Between a softwood beam, 152 × 38 mm on top, and the metal feet of a robot arm, a hard, flat seat is wanted. From the beam's middle, two bracket feet are screwed at x = 29.5 and −37.5 mm, each at y = −11 and 5 mm, with 2.9 mm screws; a 12 mm wide stop bar is held at x = 0, y = ±8 mm by 3.5 mm screws and runs out over the front edge. When the arm docks, the bar presses about 260 N on the seat near that edge. The seat must stay in place with the arm off. Brackets and bar can suit any thickness up to 5 mm. Make one a year, for indoor use.

Pine dents across the grain at a few MPa, and 260 N under the edge of a 12 mm bar comes to about that if only 5 mm of length bears. A hard sheet spreads it. I use 3 mm acrylic, laser cut, flat as bought.

It measures 136 × 34 mm with 3 mm corners, so it stays 2 mm inside the beam's long edges and 8 mm inside its ends. Six holes are 3.4 mm and the bar's two are 3.9 mm; all clear their screws, so no thread bites in the acrylic and strains it.

Two of the six holes, at x = ±55 mm, are the plate's own. They hold it to the beam before the arm goes on, and when the arm is taken off for repair.

CAD program (FreeCAD, mm):

```python
"""Arm plate."""

import FreeCAD as App
import Part
from FreeCAD import Vector

SIDES = (-1, 1)
M3_CLEAR = 3.4
WOOD35_CLEAR = 3.9
SERVO_FLANGE_T = 2.5
BLOCK_Y = 73
PLATE_L, PLATE_W, ACRYLIC_T, PLATE_SCREW_X = 136, 34, 3, 55
SWING_Y = 70
SWING_SERVO_X, PUSH_SERVO_X = 14, -20
LEFT_CHEEK_X = PUSH_SERVO_X - SERVO_FLANGE_T - ACRYLIC_T  # its outer face
PIVOT_FLOAT = 1
REST_SCREW_Y = 8
REST_SCREWS = [(0, j * REST_SCREW_Y) for j in SIDES]
BRACKET_SCREW_Y = 8
PIVOT_T = 3
SERVO_FOOT_SCREW = 13
PIVOT_FOOT_SCREW = 19
SERVO_BRACKET_X = SWING_SERVO_X + SERVO_FLANGE_T
PIVOT_BRACKET_X = LEFT_CHEEK_X + ACRYLIC_T + PIVOT_FLOAT + PIVOT_T
BRACKET_SCREWS = [(x, SWING_Y - BLOCK_Y + j * BRACKET_SCREW_Y) for x in (SERVO_BRACKET_X + SERVO_FOOT_SCREW, PIVOT_BRACKET_X - PIVOT_FOOT_SCREW) for j in SIDES]

plate = Part.makeBox(PLATE_L, PLATE_W, ACRYLIC_T, Vector(-PLATE_L / 2, -PLATE_W / 2, 0))
corners = [e for e in plate.Edges if abs(e.CenterOfMass.z - ACRYLIC_T / 2) < 1e-6]
plate = plate.makeFillet(3, corners)

holes = [Part.makeCylinder(M3_CLEAR / 2, ACRYLIC_T + 2, Vector(x, y, -1))
         for x, y in BRACKET_SCREWS + [(i * PLATE_SCREW_X, 0) for i in SIDES]]
holes += [Part.makeCylinder(WOOD35_CLEAR / 2, ACRYLIC_T + 2, Vector(x, y, -1))
          for x, y in REST_SCREWS]
plate = plate.cut(holes)

result = plate
Part.show(result)
```
